Please design the outer layer of the hip belt of a worn arm support. Two feet stand on this belt, and each may press down with 165 N.

Measure along the belt from the middle of the back, and up from the line of the feet. On each side a 2 mm metal stiffener is bonded behind your layer, from 59 to 141 mm along and from 22 below to 50 above. The foot's clamping land, 26 × 8 mm and 1.5 mm high, must reach that stiffener through your layer. It is centred at 90 mm and can be set 15 mm either way.

Behind you lie 13 mm of padding. A tape will cover 7 mm of the rim. Hips measure 900 to 1,050 mm round, and straps close the front. Ribs and thighs allow 100 mm of height at the back and 60 at the front. Expect sweat and dust. We need 300 a year.

The layer must wrap the hips, leave room for a front closure and let metal meet metal at each foot. I use coated nylon 1.5 mm thick, the same as the land's height, so the land ends on the stiffener and the cloth is not squeezed under the clamp. Laser cutting needs no tool and seals the edges.

Each window is 57 × 9 mm. The land sweeps 26 + 2 × 15 = 56 mm and is 8 high, which leaves 0.5 mm all round. The window's corners have a 2.5 mm radius, so that a tear has no sharp corner to start from.

The belt is 89 mm high from the back to beyond the stiffener's front end, so it covers the stiffener's 72 mm. It narrows to 47 mm at the front to clear the thighs. The cut length is about 870 mm. With the padding inside, the inner face measures about 790 mm, so on 900 mm hips some 110 mm stay open for the straps. The ends have 14 mm corners, which the edge tape can follow.

CAD program (build123d, mm):

```python
"""Belt shell, as worn: the wearer faces +y, with his right at +x.

The middle of the back, on the line of the feet, is at (0, 8, 32); u starts at the rear corner, 50 along from there.
"""

import math
from build123d import *

LEFT, RIGHT = -1, 1
SIDES = (LEFT, RIGHT)
TRUNK_LEAN = 10
BELT_Z = 32  # the line of the feet, above the origin
BELT_BACK, BELT_BACK_HALF = 8, 50
BELT_CORNER_ANGLE, BELT_CORNER_RUN = 32, 128
BELT_FLANK = [(166, 186), (116, 268), (52, 280)]  # its front
BELT_RADII = [22, 55, 110, 80]
BELT_TOP, BELT_BOTTOM = [58, 58, 55, 50, 42], [-31, -31, -20, -11, -5]  # at each corner, from the back
SHELL_T = 1.5
FOOT_U = 90
WIDTH_STEP = 15  # the foot is set in the middle, or so far either way
CLAMP_X = -50
LAND = (26, 8)


def sin(degrees):
    return math.sin(math.radians(degrees))


def cos(degrees):
    return math.cos(math.radians(degrees))


def facing(point, way):
    """The place of a part whose +z points that way."""
    return Plane(origin=point, z_dir=way).location


def spot(place, *point):
    return (place * Pos(*point)).position


def way(place, *direction):
    return spot(place, *direction) - place.position


def handed(side, point):
    return Vector(side * point[0], point[1], point[2])


TRUNK = Vector(0, -sin(TRUNK_LEAN), cos(TRUNK_LEAN))
BELT_CORNER = (BELT_BACK_HALF + BELT_CORNER_RUN * cos(BELT_CORNER_ANGLE), BELT_BACK + BELT_CORNER_RUN * sin(BELT_CORNER_ANGLE))
BELT_PLAN = [(BELT_BACK_HALF, BELT_BACK), BELT_CORNER, *BELT_FLANK]


def belt_point(side, u, v, out=0):
    """On the belt's rear quarter: u along it from the rear corner, v up, and so far out from its face."""
    along = handed(side, (cos(BELT_CORNER_ANGLE), sin(BELT_CORNER_ANGLE), 0))
    normal = along.cross(TRUNK).normalized() * side
    return handed(side, (BELT_BACK_HALF, BELT_BACK, BELT_Z)) + along * u + normal.cross(along) * side * v + normal * out


def wrapped(circles):
    """The outline drawn taut round circles (x, y, r), given anticlockwise; r is 0 at a corner and negative in a hollow."""
    runs = []
    for (x0, y0, r0), (x1, y1, r1) in zip(circles, circles[1:] + circles[:1]):
        turn = math.atan2(y1 - y0, x1 - x0) - math.acos((r0 - r1) / math.hypot(x1 - x0, y1 - y0))
        out = Vector(math.cos(turn), math.sin(turn))
        runs.append((Vector(x0, y0) + out * r0, Vector(x1, y1) + out * r1))
    edges = []
    for (a, b), (c, _) in zip(runs, runs[1:] + runs[:1]):
        edges.append(Edge.make_line(a, b))
        if (c - b).length > 1e-6:
            edges.append(Edge.make_tangent_arc(b, b - a, c))
    return Face(Wire(edges))


def cornered(points, radii):
    """A polygon, anticlockwise, whose corners have those radii."""
    circles = []
    for k, radius in enumerate(radii):
        before, here, after = (Vector(*points[(k + j) % len(points)]) for j in (-1, 0, 1))
        a, b = (here - before).normalized(), (after - here).normalized()
        centre = here + (b - a) * (radius / abs(a.cross(b).Z))
        circles.append((centre.X, centre.Y, math.copysign(radius, a.cross(b).Z)))
    return wrapped(circles)


class Drape:
    """A layer of cloth or sheet that runs through points: flat from one to the next, and rolled at each with its radius.

    across lies in each flat, to the left of the run; the layer stands from lift to lift + t above those flats.
    """

    def __init__(self, points, across, radii, t, lift=None):
        self.points, self.t = [Vector(p) for p in points], t
        lift = -t / 2 if lift is None else lift
        runs = [(b - a).normalized() for a, b in zip(self.points, self.points[1:])]
        across = across if isinstance(across, list) else [across] * len(runs)
        radii = radii if isinstance(radii, list) else [radii] * (len(runs) - 1)
        self.normals = [run.cross(Vector(a)).normalized() for run, a in zip(runs, across)]
        self.places = [Plane(self.points[0] + self.normals[0] * lift, runs[0], self.normals[0]).location]
        self.rolls = []  # start in the pattern, direction, angle, inside radius, length
        for k, radius in enumerate(radii):
            normal, following = self.normals[k : k + 2]
            onward = normal.cross(following).cross(normal).normalized()
            onward *= math.copysign(1, onward.dot(runs[k]))
            angle = math.atan2(-following.dot(onward), following.dot(normal))
            inside = radius - lift - t if angle > 0 else radius + lift
            start = self.laid(k, self.points[k + 1] - onward * radius * math.tan(abs(angle) / 2))
            onward = way(self.places[k].inverse(), *onward)
            self.rolls.append((start, onward, math.degrees(angle), inside, abs(angle) * (inside + t / 2)))
            self.places.append(self.places[k] * self.rolled(k, 1))

    def laid(self, k, point):
        """Where a point over flat k lies in the pattern."""
        point = spot(self.places[k].inverse(), *point)
        return Vector(point.X, point.Y)

    def upright(self, k, point):
        """The same as a place in the pattern, whose y is the piece's z."""
        up = self.laid(k, Vector(point) + Vector(0, 0, 1)) - self.laid(k, point)
        return Pos(self.laid(k, point)) * Rot(0, 0, math.degrees(math.atan2(-up.X, up.Y)))

    def rolled(self, k, share):
        """The move that takes the pattern to that share of roll k."""
        start, onward, angle, inside, length = self.rolls[k]
        frame = Plane(start + Vector(0, 0, inside + self.t if angle > 0 else -inside), onward, (0, 0, 1)).location
        return frame * Rot(0, -angle * share, 0) * Pos(-length * share, 0, 0) * frame.inverse()

    def edge(self, offsets):
        """The pattern's line that lies so far to the left of each point."""
        offsets = offsets if isinstance(offsets, list) else [offsets] * len(self.points)
        line = []
        for k in range(len(self.places)):
            a, b = self.laid(k, self.points[k]), self.laid(k, self.points[k + 1])
            left = Vector(0, 0, 1).cross(b - a).normalized()
            a, b = a + left * offsets[k], b + left * offsets[k + 1]
            for j, end, share in ((k - 1, a, 1), (k, b, 0)):
                if 0 <= j < len(self.rolls):
                    start, onward, _, _, length = self.rolls[j]
                    end = a + (b - a) * (((start - a).dot(onward) + share * length) / (b - a).dot(onward))
                line.append(end)
        return line

    def band(self, left, right=None, corners=(0, 0)):
        """The pattern between two such lines, with the corner radii of its first and last end."""
        right = right if right is not None else [-v for v in left] if isinstance(left, list) else -left
        a, b = self.edge(right), self.edge(left)
        face = Face(Wire.make_polygon(a + b[::-1]))
        for radius, ends in zip(corners, ((a[0], b[0]), (a[-1], b[-1]))):
            if radius:
                face = face.fillet_2d(radius, [v for v in face.vertices() if min((Vector(v) - e).length for e in ends) < 1e-6])
        return face

    def fold(self, pattern):
        """The solid that a pattern gives when it is rolled up."""
        rest, solids = pattern.faces(), []
        for k, place in enumerate(self.places):
            flats, rest = (rest, []) if k == len(self.rolls) else self.parted(rest, k, 0)
            solids += [Solid.extrude(face, (0, 0, self.t)).moved(place) for face in flats]
            if rest:
                strips, rest = self.parted(rest, k, 1)
                solids += [self.roll(face, k).moved(place) for face in strips]
        return solids[0].fuse(*solids[1:], tol=1e-4) if len(solids) > 1 else solids[0]

    def parted(self, faces, k, share):
        start, onward, _, _, length = self.rolls[k]
        knife = Plane(start + onward * length * share, z_dir=onward)
        parts = []
        for face in faces:
            halves = face.split(knife, Keep.ALL)
            parts += [f for half in (halves if isinstance(halves, list) else [halves]) for f in half.faces()]
        behind = [(f.center(CenterOf.MASS) - knife.origin).dot(onward) < 0 for f in parts]
        return [f for f, b in zip(parts, behind) if b], [f for f, b in zip(parts, behind) if not b]

    def roll(self, face, k):
        """A strip that crosses its roll squarely is revolved, and any other is lofted."""
        start, onward, angle, inside, length = self.rolls[k]
        left, up = Vector(0, 0, 1).cross(onward), Vector(0, 0, self.t)
        rim = [e @ (j / n) - start for e in face.outer_wire().order_edges() for n in [1 if e.geom_type == GeomType.LINE else 40] for j in range(n)]
        rim = [(p.dot(onward) / length, p.dot(left)) for p in rim]
        steps, sections = 3 + int(abs(angle) / 15), []
        for share in (j / steps for j in range(steps + 1)):
            cuts = [v for u, v in rim if abs(u - share) < 1e-5]
            cuts += [v + (w - v) * (share - u) / (x - u) for (u, v), (x, w) in zip(rim, rim[1:] + rim[:1]) if min(u, x) + 1e-5 <= share <= max(u, x) - 1e-5]
            a, b = (start + onward * length * share + left * v for v in (min(cuts), max(cuts)))
            sections.append(Wire.make_polygon([a, b, b + up, a + up]).moved(self.rolled(k, share)))
            if all(min(abs(v - min(cuts)), abs(v - max(cuts))) < 1e-5 for _, v in rim):
                axis = Axis(start + Vector(0, 0, inside + self.t if angle > 0 else -inside), left * math.copysign(1, -angle))
                return Solid.revolve(Face(sections[0]), abs(angle), axis)
        return Solid.make_loft(sections)


def sewn(drape, pattern):
    """A piece cut flat to its pattern and laid along its drape."""
    folded = drape.fold(pattern)
    with BuildPart() as piece:
        add(folded)
    return piece.part


def belt_drape(t, lift):
    points = [handed(LEFT, (x, y, BELT_Z)) for x, y in BELT_PLAN[::-1]] + [(x, y, BELT_Z) for x, y in BELT_PLAN]
    return Drape(points, TRUNK, BELT_RADII[::-1] + BELT_RADII, t, lift)


def belt_edges(heights, shift):
    return [v + shift for v in heights[::-1] + heights]


QUARTER = {LEFT: len(BELT_PLAN) - 2, RIGHT: len(BELT_PLAN)}  # the flats that carry the feet


def belt_outline(drape, inset=0):
    return drape.band(belt_edges(BELT_TOP, -inset), belt_edges(BELT_BOTTOM, inset), corners=(14, 14))


def belt_layer(t, lift, inset, window=None):
    """window: its two ends along the belt, its lower and upper edge, and its corner radius."""
    drape = belt_drape(t, lift)
    with BuildSketch() as pattern:
        add(belt_outline(drape, inset))
        for side in SIDES if window else ():
            (u0, u1), (v0, v1), radius = window
            corners = [drape.laid(QUARTER[side], belt_point(side, u, v)) for u, v in ((u0, v0), (u1, v0), (u1, v1), (u0, v1))]
            add(cornered([(p.X, p.Y) for p in corners[::side]], [radius] * 4), mode=Mode.SUBTRACT)
    return drape, pattern.sketch


def cut_belt_shell():
    reach, half = LAND[0] / 2 + WIDTH_STEP + 0.5, LAND[1] / 2 + 0.5
    return belt_layer(SHELL_T, -SHELL_T, 0, ((FOOT_U + CLAMP_X - reach, FOOT_U + CLAMP_X + reach), (-half, half), 2.5))


def across(x, y, z, toward=1):
    return facing((x, y, z), (0, toward, 0))


result = sewn(*cut_belt_shell())
```
